- Adapts a robot's tool flange to the insulating post of a welding torch.
- Datum: the flange's face, z = 0, z toward the torch.
- Flange to ISO 9409-1-50-4-M6: a Ø63 rim, 6 high above a Ø84 shoulder, four M6 threads on Ø50 at 45° to x, and a 6 mm pin hole at (0, -25).
- Post: Ø62, with a Ø25.9 spigot 3 long, and a hole for a 4 mm dowel at (24, 0). Two M6 screws on Ø40, at 72° and 252°, hold it through steel sleeves that stand on this part.
- The post's foot must lie at z = 23, flat over the flange screws.
- If the nozzle jams, 591 mm out, it is pushed sideways with 70 N: 41 N m at the flange. The wrist can also twist with 50 N m.
- The torch must return to its place after removal.
- 500 a year.

Both neighbours are round and must be coaxial, so the disc is turned from 6061 and drilled from both faces.

A skirt reaches 5.5 mm over the flange's Ø63 rim and centres on it. It stops 0.5 mm short of the shoulder, so the disc rests on the flange's face alone. A Ø26 bore centres the post.

The flange screws have to vanish under the post. Their heads are sunk 12 mm into the 23 mm disc. The 11 mm left under them suits M6 x 20 screws, which get 9 mm of thread. The two threads for the post are blind and 12 mm deep.

A tight 6 mm hole underneath holds a pin for the flange, and a 4 mm one on top holds the post's dowel, so the torch's angle returns after removal. Friction carries the twist: four M6 screws at about 9 kN give 4 x 9000 x 0.15 x 0.025 = 135 N m against 50. The post's two screws are the weaker joint: 2 x 9000 x 0.15 x 0.020 = 54 N m, barely enough. If they slip, the 4 mm dowel takes the twist: 50 / 0.024 = 2.1 kN, about 170 N/mm² in shear, which a hardened dowel bears.

CAD program (build123d, mm):

```python
"""Torch disc."""

from math import cos, radians, sin, tan
from typing import NamedTuple
from build123d import *

TIGHT = 0.01  # on the radius of a press seat
LEAD = 0.5
PITCH = {2: 0.4, 2.5: 0.45, 3: 0.5, 4: 0.7, 5: 0.8, 6: 1, 8: 1.25, 10: 0.75, 12: 1.75, 16: 1.5}  # M10 and M16 are fine
CLEAR = {2: 2.4, 2.5: 2.9, 3: 3.4, 4: 4.5, 5: 5.5, 6: 6.6, 8: 9}
PIN_L = 12
ISO_RIM = 63
ISO_CIRCLE = 50
ISO_STEP = 6
DISC_D, DISC_NECK_D, DISC_NECK, DISC_T = 92, 80, 5, 23
POST_END = 121
POST_PILOT_D = 26
MOUNT_PIN, DISC_PINS, FOOT_PINS, LEG_PINS = 4, [(24, 0)], [(23, 10), (-23, -10)], [(0, 7), (0, 27)]  # dowels carry the flange's location on to the torch
LEG = (29, 45)
CLAMP_Z = 218
LIMITER_RING = 20
LIMITER_TURN = 72


def section(points):
    """Half of a round piece, from (radius, z) corners."""
    with BuildSketch(Plane.XZ) as sketch:
        Polygon(*points, align=None)
    return sketch.sketch


def polar(radius, angle):
    return radius * cos(radians(angle)), radius * sin(radians(angle))


def circle_of(radius, count, first=None):
    """Evenly spaced places; unless told otherwise they straddle the x axis."""
    return [polar(radius, (180 / count if first is None else first) + 360 * k / count) for k in range(count)]


def facing_up(spots, z):
    return [Pos(x, y, z) for x, y in spots]


def facing_down(spots, z):
    return [Pos(x, y, z) * Rot(180, 0, 0) for x, y in spots]


class Holes(NamedTuple):
    """Like holes. Each place is a mouth, with its z pointing out of the metal."""

    places: list
    d: float
    depth: float
    kind: str = "drilled"  # or tapped, reamed
    blind: bool = False
    counterbore: tuple = ()  # diameter, depth
    countersink: float = 0

    drill_d = property(lambda h: round(h.d) - 0.1 if h.kind == "reamed" else h.d - PITCH[h.d] if h.kind == "tapped" else h.d)
    drill_depth = property(lambda h: h.depth + h.blind * {"drilled": 0, "tapped": 2 * PITCH.get(h.d, 0), "reamed": 1}[h.kind])


def drill(*groups):
    """Cuts the holes into the part that is being built."""
    for h in groups:
        wall = [(h.d / 2, 0), (h.d / 2, -h.depth)]
        if h.counterbore:
            wall[:1] = [(h.counterbore[0] / 2, 0), (h.counterbore[0] / 2, -h.counterbore[1]), (h.d / 2, -h.counterbore[1])]
        if h.countersink:
            wall[:1] = [(h.countersink / 2 + 0.2, 0.2), (h.d / 2, (h.d - h.countersink) / 2)]
        if h.blind and h.kind != "drilled":
            wall += [(h.drill_d / 2, -h.depth), (h.drill_d / 2, -h.drill_depth)]
        point = h.blind * h.drill_d / 2 * tan(radians(20))
        cutter = revolve(section([(0, wall[0][1]), *wall, (0, -h.drill_depth - point)]), Axis.Z, mode=Mode.PRIVATE)
        add([place * cutter for place in h.places], mode=Mode.SUBTRACT)


def turned(profile):
    """The section of a turned piece, from its outside and its inside, each listed with z rising."""
    outer, inner = profile
    return section(outer + inner[::-1])


ISO_SPOTS, ISO_PIN = circle_of(ISO_CIRCLE / 2, 4), [(0, -ISO_CIRCLE / 2)]


def torch_disc_profile():
    start, neck, rim, pilot = LEAD - ISO_STEP, DISC_NECK_D / 2, DISC_D / 2, POST_PILOT_D / 2
    outer = [(neck, start), (neck, DISC_NECK), (rim - 1, DISC_NECK), (rim, DISC_NECK + 1), (rim, DISC_T - 1), (rim - 1, DISC_T)]
    return outer, [(ISO_RIM / 2 + LEAD, start), (ISO_RIM / 2, start + LEAD), (ISO_RIM / 2, 0), (pilot, 0), (pilot, DISC_T - LEAD), (pilot + LEAD, DISC_T)]


DISC_SEAT = 11  # under the flange screws' heads
LIMITER_SPOTS = circle_of(LIMITER_RING, 2, LIMITER_TURN)
DISC_HOLES = Holes(facing_up(ISO_SPOTS, DISC_T), CLEAR[6], DISC_T, counterbore=(11, DISC_T - DISC_SEAT)), Holes(facing_up(LIMITER_SPOTS, DISC_T), 6, 12, "tapped", blind=True)
DISC_PIN_HOLE = Holes(facing_down(ISO_PIN, 0), 5.98, 10, "reamed", blind=True)
DISC_DOWEL, FOOT_DOWELS, CLAMP_DOWELS = (
    Holes(places, MOUNT_PIN - 2 * TIGHT, PIN_L / 2, "reamed", blind=True)
    for places in (facing_up(DISC_PINS, DISC_T), facing_down(FOOT_PINS, POST_END), [Pos(LEG[1], y, CLAMP_Z + z) * Rot(0, -90, 0) for y, z in LEG_PINS])
)

with BuildPart() as part:
    revolve(turned(torch_disc_profile()), Axis.Z)
    drill(*DISC_HOLES, DISC_PIN_HOLE, DISC_DOWEL)

result = part.part
```
